- Keeps tugs and bends of a servo's lead away from its soldered joints.
- Lead: flat ribbon of three 1.2 mm cores, 3.6 mm wide.
- Datum: outer face of the case's end wall, on the lead's axis.
- Wall: about 1.3 mm thick, with an opening 5.0 mm wide, 2.6 mm high in the outer 0.6 mm of the wall and 3.4 mm high behind that. The opening is split at its top edge, so this part is laid in before the case closes.
- Inside, a circuit board lies 2.1 mm above the axis, starting 1.7 mm behind the datum.
- Outside, it may stand out 6 mm at most.
- Handled by hobbyists, indoors; 200,000 a year.

A soft part can grip the lead and fill the opening at once, so this is a single TPE moulding. A blade in the mould forms the slot for the ribbon.

The neck is 5.0 × 3.0 mm in an opening 2.6 mm high at its outer edge. Closing the case squeezes it by 0.4 mm onto the lead. The slot is 3.4 × 1.0 mm, smaller than the ribbon, so it grips before that.

Flanges 7 mm wide on both sides of the wall stop it from being pulled out or pushed in. The inner one is 3.8 mm high and reaches under the board with 0.2 mm to spare.

Outside, a nose tapers over 3.6 mm, so it bends more easily toward its tip and spreads the lead's bend. It ends in a wider mouth, 4.3 × 1.8 mm, which keeps the tip's rim 0.3 mm clear of a straight lead, above and below. The slot itself still ends in a square edge against the insulation, 0.8 mm inside the mouth; only the softness of the TPE eases the lead's bend there. In all it stands out 4.7 mm.

The part in CadQuery (millimetres):

```python
"""Strain relief. Its origin lies in the outer face of the end wall, on the lead's axis."""

import cadquery as cq

WALL = 1.3
NOTCH_W, NOTCH_H = 5.0, 2.6  # for the strain relief's neck
FLANGE_W, FLANGE_H, FLANGE_T = 7, 4.4, 1.1
NOSE_ROOT, NOSE_TIP, NOSE_L = (6.2, 3.8), (5.5, 3.0), 3.6
KEEPER_H, KEEPER_T = 3.8, 1.5  # the strain relief's inner flange
MOUTH, MOUTH_DEPTH = (4.3, 1.8), 0.8  # the lead leaves by a wider mouth
LEAD_SLOT, NECK_SQUEEZE = (3.4, 1.0), 0.4  # its slot grips the ribbon, and the case squeezes its neck


def across(y):
    return cq.Workplane("XZ", origin=(0, y, 0))


def rounded(width, height):
    return cq.Sketch().rect(width, height).vertices().fillet(0.5)


neck = WALL + 0.1
flange = across(0).placeSketch(rounded(FLANGE_W, FLANGE_H)).extrude(-FLANGE_T)
nose = (
    across(FLANGE_T)
    .placeSketch(
        rounded(*NOSE_ROOT),
        rounded(*NOSE_TIP).moved(cq.Location(cq.Vector(0, 0, -NOSE_L))),
    )
    .loft()
)
keeper = across(-neck).placeSketch(rounded(FLANGE_W, KEEPER_H)).extrude(KEEPER_T)
lead_slot = (
    across(FLANGE_T + NOSE_L)
    .slot2D(*LEAD_SLOT)
    .extrude(FLANGE_T + NOSE_L + neck + KEEPER_T)
)
mouth = across(FLANGE_T + NOSE_L).placeSketch(rounded(*MOUTH)).extrude(MOUTH_DEPTH)

relief = (
    flange.union(nose)
    .union(across(0).rect(NOTCH_W, NOTCH_H + NECK_SQUEEZE).extrude(neck))
    .union(keeper)
    .cut(lead_slot)
    .cut(mouth)
)

result = relief
```
